Slides 16 mm in a chuck body's 116 bore and wedges two opposed jaws inward as it is pulled back. Datum: its front face, plunger forward; depths run rearward.

- Jaw hooks: 29 wide and 9.94 thick, on webs 12 wide with 3 mm root radii. They lean 13 degrees outward to the rear; inner faces at 31 mm radius at the datum. Tips 36 deep, or 20 with the plunger back, with 1 mm lead-ins.
- Cover sleeve: 55.8 diameter, entering 19.
- Draw nut: collar front 27 deep, nose 65.8 x 7 ahead of it.
- Retaining nut: 105.8 x 14.5, front 27 deep, with a gap 38 wide and 10 deep right across it for the hooks; six M8 screws on 88, at 45, 90 and 135 degrees to each side of a hook, entering 14.
- Rear stop: a flat ring 58 deep, bore 102.
- 23.2 kN pull, 38 kN on each hook, greased daily.
- 600 a year.

Loaded wedge faces that slide all day need a hard case: 20MnCr5 hollow bar, turned, grooved on a 13 degree fixture, case hardened and ground.

- The length is 42 mm, which gives the 16 mm of travel to the rear stop.
- Two T-grooves run back into the rear socket, with lips 27 mm long. With the plunger back, 19 mm of hook still bears, 5.25 mm wide on each side: 38,000 / (2 x 5.25 x 19) = 190 MPa.
- The groove ends are full 5 mm radii, because a sharp corner there would crack first. They remain the place to inspect.
- The throat is 18.5 mm wide and clears the webs' radii.
- The rim is ground back about 0.3 mm over the lips, so they can spread under load without binding in the bore.
- The 56.5 mm bore leaves 2.75 mm under the groove floor at the front; the draw nut's bore leaves about as little further back.
- A socket, 106 mm by 15 mm, holds the retaining nut. A shallow furrow round the rim spreads grease.

The part in CadQuery (millimetres):

```python
"""Wedge plunger. Origin: the middle of the front face."""

from math import cos, radians, sin
import cadquery as cq

WEDGE_ANGLE = 13
SLIDE_PLAY = 0.04
SIDE_PLAY = 0.5
EDGE, LEAD_IN = 0.5, 1
PITCH = {4: 0.7, 5: 0.8, 6: 1, 8: 1.25, 10: 1.5, 12: 1.75, 60: 2}
CORE = {4: 3.3, 5: 4.2, 6: 5, 8: 6.8, 10: 8.5, 12: 10.2, 60: 58}
TAP_RUNOUT = 3  # pitches of drilled hole under a blind thread
HOOK_W = 29
HOOK_T = 10
WEB_W = 12
WEB_FILLET = 3
PLUNGER_D, PLUNGER_L, PLUNGER_BORE = 116, 42, 56.5
GROOVE_R, GROOVE_L = 31, 31
GROOVE_W, THROAT_W = HOOK_W + SIDE_PLAY, WEB_W + 2 * WEB_FILLET + SIDE_PLAY  # the groove's flats, and the gap between its lips
RELIEF, RELIEF_D = 0.3, 117  # the rim is ground back over the lips, which spread 0.12 under load
RIM_FURROW_D, RIM_FURROW_DEPTH = 3, 0.6  # leads the wedges' grease round the bore
SOCKET_D, SOCKET_DEPTH, SOCKET_FILLET = 106, 15, 0.8
SOCKET_FLOOR, RELIEF_X = SOCKET_DEPTH - PLUNGER_L, (RELIEF_D - PLUNGER_D) / 2 + RELIEF
NUT_M, NUT_PCD, NUT_ANGLES = 8, 88, (45, 90, 135, 225, 270, 315)
NUT_THREAD = 17
DRAW_D = 66
DRAW_NOSE = 7


def circle_of(pcd, angles):
    return [(pcd / 2 * cos(radians(a)), pcd / 2 * sin(radians(a))) for a in angles]


def from_rear(z):
    return cq.Workplane(cq.Plane(origin=(0, 0, z), xDir=(1, 0, 0), normal=(0, 0, -1)))


def tapped_hole(body, m, depth):
    return body.cboreHole(CORE[m], m, depth, depth + TAP_RUNOUT * PITCH[m])


plunger = (
    cq.Workplane("XY")
    .circle((PLUNGER_D - SLIDE_PLAY) / 2)
    .extrude(-PLUNGER_L)
    .faces("|Z")
    .edges()
    .chamfer(LEAD_IN)
)
for s in 1, -1:
    plunger = plunger.intersect(
        cq.Workplane("XY").center(s * RELIEF_X, 0).circle(RELIEF_D / 2).extrude(-PLUNGER_L)
    )

furrow = (
    cq.Workplane("XZ")
    .moveTo((PLUNGER_D + RIM_FURROW_D) / 2 - RIM_FURROW_DEPTH, -PLUNGER_L / 2)
    .circle(RIM_FURROW_D / 2)
    .revolve(360, (0, 0, 0), (0, 1, 0))
)
plunger = plunger.cut(furrow)

nose = SOCKET_FLOOR + DRAW_NOSE + EDGE
rear = cq.Workplane("XY", origin=(0, 0, -PLUNGER_L))
socket = rear.circle(SOCKET_D / 2).extrude(SOCKET_DEPTH).faces(">Z").edges().fillet(SOCKET_FILLET)
draw = (
    cq.Workplane("XY", origin=(0, 0, -PLUNGER_L))
    .circle(DRAW_D / 2)
    .extrude(nose + PLUNGER_L)
    .faces(">Z")
    .edges()
    .fillet(SOCKET_FILLET)
)
plunger = plunger.cut(socket.union(draw))
plunger = plunger.copyWorkplane(cq.Workplane("XY")).hole(PLUNGER_BORE)
plunger = tapped_hole(
    plunger.copyWorkplane(from_rear(SOCKET_FLOOR)).pushPoints(circle_of(NUT_PCD, NUT_ANGLES)),
    NUT_M,
    NUT_THREAD,
)

# T-grooves, fully rounded where cracks would start
throat = (
    cq.Workplane("XY")
    .box(GROOVE_R, THROAT_W, 2 * GROOVE_L, centered=(False, True, False))
    .translate((HOOK_T / 2, 0, -2 * GROOVE_L))
)
groove = (
    cq.Workplane("XY")
    .center(HOOK_T / 2, 0)
    .slot2D(GROOVE_W + HOOK_T, HOOK_T, 90)
    .extrude(-GROOVE_L)
    .union(throat)
    .rotate((0, 0, 0), (0, 1, 0), -WEDGE_ANGLE)
    .translate((GROOVE_R, 0, 0))
)
for turn in 0, 180:
    plunger = plunger.cut(groove.rotate((0, 0, 0), (0, 0, 1), turn))

result = plunger
```
